A cuticle nipper needs a spring that opens its handles after each cut and can be swung half a turn out of action, staying where it is put. It swivels on a 2.5 mm screw shoulder with 0.78 mm under the head. From that axis the handle's seat is flat for 4 mm each way, then rises 15.5° on both sides; shallow notches lie 11.4 mm out on each side. At work the spring pushes a smooth shelf on the other handle, 36 to 37 mm toward the joint. The shelf is 10.4 mm above the seat when shut and 14 mm at 13° open, tilting from 15.5° to 28.5° toward the seat. Swung away, the spring must pass over its own handle's end, 37 mm out and 13 mm up. Push at most 25 N; life 500,000 strokes; steam at 134 °C; 60,000 a year.

The reach is long and the stroke under 4 mm, which suits a flat leaf. I stamp it from hard 301 strip, 0.7 mm thick, in a progressive die and stress-relieve it after forming.

The root is 6 mm wide round a 2.6 mm hole, and its corners turn within the 4 mm flat. The leg tapers to 2.8 mm, which spreads the bending. It rises through bends of 16° and 14° to meet the shelf, then curls back 65° on a 4 mm inner radius. The curl slides on the shelf at work and passes round the handle's end when parked.

I expect about 13 N when shut. On a lever of some 18 mm, where the leg is 4 mm wide, that gives roughly 700 MPa, half the strip's strength. The life is still to be tested.

The tail rises 12.5° against the handle's 15.5°, so it presses down. A pip embossed 0.4 mm toward the handle drops into the notches.

The model, in OpenSCAD:

```openscad
/* Leaf spring. */

$fn = 96;

HALF_T = 3.5;
LEAF_T = 0.7;
LEG = [[2.6, 8, 16], [7, 30, 14], [16.4, 4, -65], [1, 0, 0]];  // the shoe curls on round the handle's end, so that it slides on its curve
TAIL = [[2.6, 8, 12.5], [8.3, 0, 0]];
LEAF_HALF_WIDTH = [[-7, 2.4], [0, 3], [8, 2.8], [16, 1.9], [24, 1.4]];
SHOE_R = 1.4;
TAIL_R = 1.4;  // the pip is embossed toward the handle and presses 0.4, in a tip wide enough for it
PIP_D = 1;
PIP_H = 0.4;
LEAF_HOLE = 2.6;

STEPS = 16;  // facets along each bend and each span of the outline
EPS = 0.01;

function reverse(list) = [for (i = [len(list) - 1 : -1 : 0]) list[i]];

// The points reached by moves of [length, turn], each with its tilt.
function walk(moves, way, x = 0, z = LEAF_T / 2, slope = 0, i = 0) =
    i == len(moves) ? [] :
    let (
        length = moves[i][0],
        turn = moves[i][1],
        x_end = x + way * length * cos(slope + turn / 2),
        z_end = z + length * sin(slope + turn / 2),
        slope_end = slope + turn
    )
    [[x_end, z_end, way * slope_end], each walk(moves, way, x_end, z_end, slope_end, i + 1)];

// The middle of the strip, from the screw along the leg (1) or the tail (-1).
// Gives x, z and tilt at the end of each straight, and at steps along each bend.
function leaf_line(runs, way) =
    walk([
        for (run = runs)
            let (
                straight = run[0],
                radius = run[1],
                turn = run[2] / STEPS,
                chord = 2 * (radius + LEAF_T / 2) * sin(abs(turn) / 2)
            )
            each concat([[straight, 0]], turn == 0 ? [] : [for (i = [1 : STEPS]) [chord, turn]])
    ], way);

// The points of the line, moved square to the strip.
function leaf_side(line, offset) =
    [for (p = line) [p[0] - offset * sin(p[2]), p[1] + offset * cos(p[2])]];

// The tangent at the first of four points, on the cubic through them.
function end_tangent(p) =
    let (
        h = [for (i = [0 : 2]) norm(p[i + 1] - p[i])],
        d = [for (i = [0 : 2]) (p[i + 1] - p[i]) / h[i]],
        d2 = [for (i = [0 : 1]) (d[i + 1] - d[i]) / (h[i] + h[i + 1])],
        d3 = (d2[1] - d2[0]) / (h[0] + h[1] + h[2])
    )
    d[0] - d2[0] * h[0] + d3 * h[0] * (h[0] + h[1]);

// The tangents that keep the curvature continuous, for spans of length h and direction d.
function tangents(h, d, last, g, c = 0, i = 1) =
    let (
        k = i == len(h) ? 1 : 2 * (h[i - 1] + h[i]) - h[i] * c,
        rest = i == len(h) ? [last] : tangents(
            h, d, last,
            (3 * (h[i] * d[i - 1] + h[i - 1] * d[i]) - h[i] * g) / k,
            h[i - 1] / k,
            i + 1
        )
    )
    [g - c * rest[0], each rest];

// A smooth curve through the points, without its last point.
function spline(p) =
    let (
        n = len(p) - 1,
        h = [for (i = [0 : n - 1]) norm(p[i + 1] - p[i])],
        d = [for (i = [0 : n - 1]) (p[i + 1] - p[i]) / h[i]],
        first = end_tangent([for (i = [0 : 3]) p[i]]),
        last = -end_tangent([for (i = [0 : 3]) p[n - i]]),
        m = tangents(h, d, last, first)
    )
    [
        for (i = [0 : n - 1], j = [0 : STEPS - 1])
            let (u = j / STEPS, v = 1 - u)
            (1 + 2 * u) * v * v * p[i] + u * v * v * h[i] * m[i]
            + (3 - 2 * u) * u * u * p[i + 1] - u * u * v * h[i] * m[i + 1]
    ];

// The bent strip, at full width.
module leaf_strip(line) {
    above = leaf_side(line, LEAF_T / 2);
    below = leaf_side(line, -LEAF_T / 2);
    rotate([90, 0, 0])
        linear_extrude(height = 2 * HALF_T, center = true)
            polygon(concat(above, reverse(below)));
}

// The leaf's outline, seen along the screw.
module leaf_plan(line) {
    tail = line[0][0] + TAIL_R;
    shoe = line[len(line) - 1][0] - SHOE_R;
    quarter = $fn / 4;
    half = concat(
        [for (i = [0 : quarter - 1]) let (a = 180 - 90 * i / quarter) [tail + TAIL_R * cos(a), TAIL_R * sin(a)]],
        spline(concat([[tail, TAIL_R]], LEAF_HALF_WIDTH, [[shoe, SHOE_R]])),
        [for (i = [0 : quarter]) let (a = 90 - 90 * i / quarter) [shoe + SHOE_R * cos(a), SHOE_R * sin(a)]]
    );
    polygon(concat(half, [for (i = [len(half) - 2 : -1 : 1]) [half[i][0], -half[i][1]]]));
}

// The pip's cone, from a level across the strip's thickness toward the handle.
module pip(line, level) {
    x = line[0][0];
    z = line[0][1];
    tilt = line[0][2];
    translate([x + TAIL_R * cos(tilt), 0, z + TAIL_R * sin(tilt)])
        rotate([0, 180 - tilt, 0])
            translate([0, 0, level - EPS])
                cylinder(
                    h = PIP_H + EPS,
                    r1 = PIP_D / 2 + (PIP_H + EPS),
                    r2 = PIP_D / 2
                );
}

module leaf() {
    line = concat(reverse(leaf_line(TAIL, -1)), leaf_line(LEG, 1));  // from the tail's tip to the shoe's

    difference() {
        union() {
            intersection() {
                leaf_strip(line);
                linear_extrude(height = 40, center = true)
                    leaf_plan(line);
            }
            pip(line, LEAF_T / 2);  // boss
        }
        cylinder(h = 4 * LEAF_T, d = LEAF_HOLE, center = true);
        pip(line, -LEAF_T / 2);  // dimple
    }
}

leaf();
```
